The front panel of a static bar needs a printed face that seals its keys and hides its screws. Positions are (right, up) in mm from the face's centre, on a flat plastic housing.
- Two jacks, to be left open: 31.7 × 12.2 mm together at (-97, -1.7).
- Three digits: 28 × 11 mm view at (-29.5, 3.8).
- Infrared receiver: 8 mm view at (-54, 3.8).
- Four lamps: 3.5 mm views from (-10, 3.8), every 10 mm to the right.
- One dark clear filter in front of digits, receiver and lamps: 83.6 × 13.6 mm at (-18.3, 3.8), let in level with the housing's face. The printed face must hold it.
- Four switches from (30.5, 3.8), every 12 mm to the right. Their 3.5 mm stems end level with the housing's face and need 2.6 N over 0.25 mm. They share one opening in the housing, 46 × 12 mm at (48.5, 3.8).
- Screw heads, 4.6 mm, at (-118.5, 3.8), (-75.5, 3.8), (25.5, -4) and (76, 3.8).
- The face is wiped with alcohol. 5,000 a year.

One film does all of this: 0.3 mm PET, which stands alcohol and flexes over the keys, into the housing's opening. It is glued on, so it also covers the screws. It must be renewed whenever they are reached.

The film is 254 × 23 mm with 3 mm corners, which reaches past every opening and covers every screw head. Each key is a pad 9 mm square, embossed 0.3 mm high with 45 degree flanks. A finger can feel it, and the hollow behind leaves 0.3 mm over the stem, so the film does not hold the switch down. There is no adhesive behind the pads.

The film is embossed hot over a plate and then cut out on a router. The jack opening is 32.5 × 13 mm, which leaves 0.4 mm all round. Digits, receiver and lamps each get their own opening. The filter is glued to the film's back and closes them; it reaches at least 1.3 mm past each. All corners are rounded, as the cutter leaves them and so that the film does not tear.

The model, in FreeCAD:

```python
"""Overlay. One film with four embossed keys, behind which it has no adhesive.

X is right, Y is up and Z points out of the housing, whose face is at Z 0. The film's centre lies at (-123, 42.5), not at the origin.
"""

import FreeCAD as App
import Part
from FreeCAD import Vector

OVERLAY_AT, OVERLAY_SIZE, OVERLAY_T = (-123, 42.5), (254, 23, 3), 0.3  # film thickness
JACK_X = -220
JACK_Z = 40.8
JACK_WINDOW_AT, JACK_WINDOW = (JACK_X, JACK_Z), (32.5, 13, 1.6)
ROW_Z = 46.3
EYE_AT, EYE_D = (-177, ROW_Z), 8
DISPLAY_AT, DISPLAY_WINDOW = (-152.5, ROW_Z), (28, 11, 1.6)
LAMPS, LAMP_D = [(-133 + 10 * i, ROW_Z) for i in range(4)], 3.5
KEYS, KEY_W, KEY_R, KEY_H = [(-92.5 + 12 * i, ROW_Z) for i in range(4)], 9, 2.8, 0.3
OVERLAY_WINDOWS = [(JACK_WINDOW_AT, JACK_WINDOW), (DISPLAY_AT, DISPLAY_WINDOW)]
PEEPHOLES = [(EYE_AT, EYE_D), *[(at, LAMP_D) for at in LAMPS]]


def rounded_box(at, size, z, height):
    """A box centred on a point in plan, with its upright edges rounded."""
    width, depth, radius = size
    box = Part.makeBox(width, depth, height, Vector(at[0] - width / 2, at[1] - depth / 2, z))
    return box.makeFillet(radius, [e for e in box.Edges if e.BoundBox.ZLength > height / 2])


def windows(openings):
    cutters = [rounded_box(at, size, 0, OVERLAY_T) for at, size in openings]
    for at, d in PEEPHOLES:
        cutters.append(Part.makeCylinder(d / 2, OVERLAY_T, Vector(at[0], at[1], 0)))
    return cutters


def key_pads(z):
    """Pads that narrow at 45 degrees from z up, each on a straight root below z."""
    root = KEY_H / 2
    pads = []
    for at in KEYS:
        pad = rounded_box(at, (KEY_W, KEY_W, KEY_R), z - root, root + KEY_H)
        rim = [e for e in pad.Edges if e.CenterOfMass.z > z + KEY_H - 0.01]
        pads.append(pad.makeChamfer(KEY_H, rim))
    return pads


film = rounded_box(OVERLAY_AT, OVERLAY_SIZE, 0, OVERLAY_T)
film = film.cut(windows(OVERLAY_WINDOWS))
film = film.multiFuse(key_pads(OVERLAY_T)).removeSplitter()
film = film.cut(key_pads(0))

result = film.removeSplitter()
Part.show(result)
```
